Six lens barrels on a cytometer's optical plate each need a holder, 1,800 a year in all.

Every barrel is 19.9 mm in diameter over a length of 30 to 41 mm, and weighs at most 75 g. Its axis must lie 19 mm above the plate. At set-up the barrel is slid along its axis to focus, then locked from above with the holder in place. After that it must not creep.

The plate is aluminium, with M4 threads 19 mm to each side of the optical axis, in line with the middle of the holder. Neighbouring holders stand about 70 mm apart, centre to centre, and a cover closes 60 mm above the plate.

Stray laser light must not be reflected. Room temperature is 15 to 30 °C.

All six barrels share one diameter and one beam height, so one block serves them all. It is milled from 6061 plate, the same metal family as the optical plate, and anodised black against reflections.

A 20 mm bore at 19 mm height lets the barrel slide. An M4 set screw from the top presses it on the bottom of the bore, so every barrel settles 0.05 mm low by the same amount. The screw has 5 mm of thread above the bore.

The body is 28 mm wide, 14 mm deep and 34 mm high, with 4 mm of wall beside the bore. The foot widens to 48 mm and is 8 mm thick, with 4.5 mm holes over the plate's threads. Cap heads of 7 mm stand 1.5 mm from the body there, where its fillet runs out.

Outline and bore are cut in the same direction; the thread and the foot's holes need another set-up.

The model, in FreeCAD:

```python
"""Barrel mount."""

import FreeCAD as App
import Part
from FreeCAD import Vector

DOWN = Vector(0, 0, -1)
REAR = Vector(0, 1, 0)
CLEAR = {2: 2.4, 2.5: 2.9, 3: 3.4, 4: 4.5, 5: 5.5, 6: 6.6}  # ISO 273, medium

BEAM_H = 19
BARREL_D = 20
MOUNT_SIZE, MOUNT_EAR = (28, 14, 34), (48, 8)
MOUNT_SCREWS = [Vector(x, 0, MOUNT_EAR[1]) for x in (-19, 19)]


def rod(at, way, d, length):
    """A cylinder that starts at a point and runs the given way."""
    return Part.makeCylinder(d / 2, length, at, way)


(width, depth, height), (foot, ear) = MOUNT_SIZE, MOUNT_EAR
# x, z and, where the corner is rounded, its radius
half = [(foot / 2, 0), (foot / 2, ear), (width / 2, ear, 1.6), (width / 2, height, 4)]
points = [Vector(p[0], -depth / 2, p[1]) for p in half]
points += [Vector(-p.x, p.y, p.z) for p in reversed(points)]
mount = Part.Face(Part.makePolygon(points + points[:1])).extrude(REAR * depth)

for x, z, *radius in half:
    if radius:
        edges = [e for e in mount.Edges
                 if abs(abs(e.CenterOfMass.x) - x) < 1e-3 and abs(e.CenterOfMass.z - z) < 1e-3]
        mount = mount.makeFillet(radius[0], edges)

holes = [
    rod(Vector(0, -depth / 2, BEAM_H), REAR, BARREL_D, depth),
    rod(Vector(0, 0, height), DOWN, 4, height - BEAM_H),
]
# Holes that the screws pass
holes += [rod(seat - DOWN * 0.5, DOWN, CLEAR[4], ear + 0.5) for seat in MOUNT_SCREWS]
for hole in holes:
    mount = mount.cut(hole)

result = mount.removeSplitter()
Part.show(result)
```
